A manipulator's wrist turns on two plain bearings that run in sea water, without grease, at 20 rpm. Design the bearing; 24 are needed a year.

The aluminium housing has a 36 H7 seat, 7.2 mm deep, at each end, opening into a recess 43 mm across. The hard-anodised journal is 29.92 mm in diameter. Its shoulder, or a 42 mm thrust washer at the other end, stands 2.1 to 2.2 mm from the seat's face and carries end thrust. The corner between journal and shoulder has a 1 mm radius. Between the bearings the journal runs in a seal bore of 30.04 mm, which it must never touch. Three seal rings on it, slightly over 30 mm, are pushed in through the front bearing.

With 25 kg in the jaw, the front bearing carries about 1.3 kN.

Water is the only lubricant, so I choose phenolic laminate, which runs wet against a hard surface and doesn't corrode aluminium. It must be ordered in a low-swell marine grade, because the clearance is small.

- **Bore:** 30.00 mm as turned, 0.08 more than the journal. The journal can move 0.04 mm off centre, while the seal bore leaves 0.06 mm, so they don't touch until wear takes up the other 0.02 mm; change the bushes before the play has grown by that much from what it was new and soaked. Pressing the bush in closes the bore by about the whole interference, 0.025 to 0.05 mm, so bore it back to 30.00 mm in the housing, true to the seal bore. Water then swells the 3 mm wall inward, and each 1% takes 0.06 mm of the clearance: soak it, check that it still turns and note the play.
- **Outside:** 36.05 mm, a light press in the seat, and 7 mm long.
- **Flange:** 42 mm across and 2 mm thick. It takes end thrust and leaves 0.1 to 0.2 mm to the washer or shoulder. The mouth's edge is chamfered by 0.5 mm, to 32.2 mm across, so that the front one seats on the shoulder: the corner's radius spreads to 31.9 mm, and a plain mouth, 31.2 mm wide, would meet it 0.07 mm before the faces meet.
- **Mouth:** a taper 1.7 mm long opens the bore by 0.6 mm a side, so the seal rings enter uncut. The chamfer takes its outer 0.5 mm and leaves it 30.9 mm wide.

About 7 mm of bore carries load: 1,300 / (30 × 7) = 6 MPa, at 0.03 m/s. It is turned from rod.

The part in CadQuery (millimetres):

```python
"""Wrist bush."""

import cadquery as cq

BUSH_PRESS = 0.05
LEAD_IN = 0.6
LEAD_IN_L = 1.7
JOURNAL = 30
WRIST_SEAT = 36
WRIST_BUSH_L = 7
WRIST_FLANGE = 2
WRIST_FLANGE_D = 42
MOUTH_CHAMFER = 0.5  # clears the radius between journal and shoulder

r, bore = (WRIST_SEAT + BUSH_PRESS) / 2, JOURNAL / 2

# Half section (radius, z)
section = [
    (bore + 0.3, -WRIST_BUSH_L),
    (r - 0.4, -WRIST_BUSH_L),
    (r, 1 - WRIST_BUSH_L),
    (r, 0),
    (WRIST_FLANGE_D / 2, 0),
    (WRIST_FLANGE_D / 2, WRIST_FLANGE),
    (bore + LEAD_IN, WRIST_FLANGE),  # the taper at the mouth of the bore
    (bore, WRIST_FLANGE - LEAD_IN_L),
    (bore, 0.3 - WRIST_BUSH_L),
]

result = (
    cq.Workplane("XZ")
    .polyline(section)
    .close()
    .revolve(360, (0, 0, 0), (0, 1, 0))
    .faces(">Z")
    .edges(cq.selectors.RadiusNthSelector(0))
    .chamfer(MOUTH_CHAMFER)  # the mouth's edge
)
```
